A pump motor needs an adapter between its face and the plastic neck that holds it. Datum: centre of the motor's face, z outward.

The motor has a 13 mm boss and two M3 threads, 5.5 mm deep, 25 mm apart on x. Its can is 35.8 mm across. The neck has a 42 mm bore. Four ribs in it end at z 0 and reach in to 18.1 mm radius. On y, two keys, 2.2 mm wide and 1.3 mm high, reach in to 19.6 mm radius. A cap closes the neck and bears on your outer face between 17.1 and 19.0 mm radius; it may start at z 1.5. The motor's torque peaks at 0.1 N m and it runs warm for two hours at a time, and the screws must stay tight. The space is dry. 100,000 a year.

A flat disc does everything, so it is stamped from galvanised sheet. Under a warm motor's screws a plastic flange would creep and let them loosen; steel doesn't. The zinc is enough in a dry space, even with bare cut edges.

The disc is 1.5 mm thick, which fills the height up to the cap. At 41.6 mm it drops into the bore with 0.2 mm all round and covers both the ribs behind it and the cap's ring in front, so it is trapped without screws of its own into the plastic.

Two keyways, 2.5 mm wide and 1.5 mm deep, fit over the keys and stop the motor from turning. At 20 mm radius the peak torque puts 100 / (2 x 20) = 2.5 N on each key.

The middle hole, 13.2 mm, clears the boss, and the 3.4 mm screw holes leave 4.2 mm of metal towards it.

CAD program (CadQuery, mm):

```python
"""Motor bracket."""

import cadquery as cq

MOTOR_BOSS_D = 13
MOTOR_PITCH = 25
BRACKET_D, BRACKET_T, KEYWAY_W, KEYWAY_DEPTH = 41.6, 1.5, 2.5, 1.5

keyways = (
    cq.Workplane("XY")
    .pushPoints([(0, BRACKET_D / 2), (0, -BRACKET_D / 2)])
    .rect(KEYWAY_W, 2 * KEYWAY_DEPTH)
    .extrude(BRACKET_T)
    .edges("|Z")
    .fillet(0.5)
)

bracket = (
    cq.Workplane("XY")
    .circle(BRACKET_D / 2)
    .circle(MOTOR_BOSS_D / 2 + 0.1)
    .pushPoints([(MOTOR_PITCH / 2, 0), (-MOTOR_PITCH / 2, 0)])
    .circle(1.7)
    .extrude(BRACKET_T)
    .cut(keyways)
)

result = bracket
```
